- Corner post of a bathroom cabinet; it joins the front frame, the left end and a low shelf. 600 a year.
- Heights are from the floor; plan positions from the leg's outer side and front faces. It runs from 15 to 833 mm. All neighbours end 50 mm in from those faces.
- To the right: front rails at 454 and 818 mm, each with two 8 mm bores 20 mm apart, centred 25 mm from the front. A divider at 636 mm, alike but with 6 × 40 mm pegs that enter it 12.5 mm. A shelf rail at 138 mm, 17 mm from the front.
- To the rear: rails at 477 and 795 mm, 13 mm from the side (bores 32 mm apart, upright); bearers at 515 and 691 mm, 39 mm in; a shelf rail at 138 mm, 25 mm in.
- Shelf rails and bearers: 8 mm bores 24 mm apart, upright.
- Panel tongue: 7 mm thick, 5.5 mm deep, 509.5 to 762.5 mm high, 13 mm from the side.
- Below: a central insert, 11 mm core, 20 mm flange; its stud rises 39 mm.
- Load 2,500 N; steam.

Eleven joints meet in this post, so the bores decide its section. At shelf height two rails come in at right angles. With 22 mm bores in a 50 mm square, one pair ends 28 mm from the front and the other lies 13 to 21 mm from it, which leaves 7 mm of wood between them.

I use maple, sawn square, with 1 mm eased edges so that the paint holds. The holes are bored in a jig and the panel's groove is routed, 7.2 mm wide and 6 mm deep, with round ends.

The 8 mm bores are 22 mm deep, so a 40 mm dowel shared with a like bore has 4 mm to spare for glue. The divider's pegs enter it only 12.5 mm, so their holes here are 28 mm deep and take the other 27.5 mm.

The foot's hole is 44 mm deep and clears the stud by 5 mm. The insert's flange bears on about 219 mm² of end grain: 2,500 / 219 = 11 MPa, which maple carries easily.

The model, in CadQuery:

```python
"""Front left leg."""

import cadquery as cq

CASE_W = 1216
CASE_TOP = 833
LEG, LEG_FOOT = 50, 15
REVEAL, EASE = 2, 1
FRAME_H, STILE, DIVIDER_H = 30, 15, 18
BAY_H = 158
RAIL_T = 22
RAIL_H = 76
TONGUE_T = 7
GROOVE, TONGUE, PLAY = 6, 5.5, 0.2  # a groove's depth, how far its tongue enters, their play
DOWEL, PEG, DOWEL_L, DOWEL_HOLE = 8, 6, 40, 22  # two dowels to a joint; pegs are the thin ones
FRAME_PITCH = 20
SHELF_PITCH = 24
RAIL_PITCH = 32
SHELF_TOP, SHELF_T, SHELF_H = 163, 30, 50
STUD_L = 40
INSERT_D = 11
SPAN_X = CASE_W - 2 * LEG
LEG_X = (CASE_W - LEG) / 2
UPPER_SILL = CASE_TOP - FRAME_H - BAY_H
LOWER_SILL = UPPER_SILL - DIVIDER_H - BAY_H
TOP_RAIL_Z, DIVIDER_Z, FLOOR_Z = CASE_TOP - FRAME_H / 2, UPPER_SILL - DIVIDER_H / 2, LOWER_SILL - FRAME_H / 2
UPPER_Z, LOWER_Z, SHELF_Z = CASE_TOP - RAIL_H / 2, LOWER_SILL - FRAME_H + RAIL_H / 2, SHELF_TOP - SHELF_H / 2
RAIL_IN, SHELF_IN = REVEAL + RAIL_T / 2, REVEAL + SHELF_T / 2  # from a leg's outer face to a rail's middle
BEARER_X = (SPAN_X + RAIL_T) / 2
PANEL_H = UPPER_Z - LOWER_Z - RAIL_H + 2 * TONGUE
PEG_END = (DOWEL_L - STILE) / 2
BOX_LIFT = 23
RECESS = 13
SLIDE_SCREW_Z = 10
BEARER_ROWS = [sill + BOX_LIFT + RECESS + SLIDE_SCREW_Z for sill in (LOWER_SILL, UPPER_SILL)]


def leg():
    """What all four legs share. The inner faces look along +x and +y.

    x = y = 0 is the leg's axis, 25 mm in from its outer side and front faces, and z = 0 is the floor.
    """
    face, side = LEG / 2, RAIL_IN - LEG / 2
    body = (
        cq.Workplane("XY", origin=(0, 0, LEG_FOOT))
        .rect(LEG, LEG)
        .extrude(CASE_TOP - LEG_FOOT)
        .edges("|Z")
        .fillet(EASE)
    )

    width = TONGUE_T + PLAY
    body = body.cut(
        cq.Workplane("XZ", origin=(side, face, DIVIDER_Z))
        .slot2D(PANEL_H + width, width, 90)
        .extrude(GROOVE)
    )

    rails = [(side, z, RAIL_PITCH) for z in (LOWER_Z, UPPER_Z)]
    bearers = [(LEG_X - BEARER_X, z, SHELF_PITCH) for z in BEARER_ROWS]
    for x, z, pitch in [*rails, (0, SHELF_Z, SHELF_PITCH), *bearers]:
        body = body.cut(
            cq.Workplane("XZ", origin=(x, face, z))
            .rarray(1, pitch, 1, 2)
            .circle(DOWEL / 2)
            .extrude(DOWEL_HOLE)
        )
    body = body.cut(
        cq.Workplane("YZ", origin=(face, SHELF_IN - face, SHELF_Z))
        .rarray(1, SHELF_PITCH, 1, 2)
        .circle(DOWEL / 2)
        .extrude(-DOWEL_HOLE)
    )

    # for the foot's insert and stud
    return body.cut(
        cq.Workplane("XY", origin=(0, 0, LEG_FOOT)).circle(INSERT_D / 2).extrude(STUD_L + 4)
    )


result = leg()
for z, d, depth in [
    (FLOOR_Z, DOWEL, DOWEL_HOLE),
    (TOP_RAIL_Z, DOWEL, DOWEL_HOLE),
    (DIVIDER_Z, PEG, DOWEL_L - PEG_END + 0.5),
]:
    result = result.cut(
        cq.Workplane("YZ", origin=(LEG / 2, 0, z))
        .rarray(FRAME_PITCH, 1, 2, 1)
        .circle(d / 2)
        .extrude(-depth)
    )
```
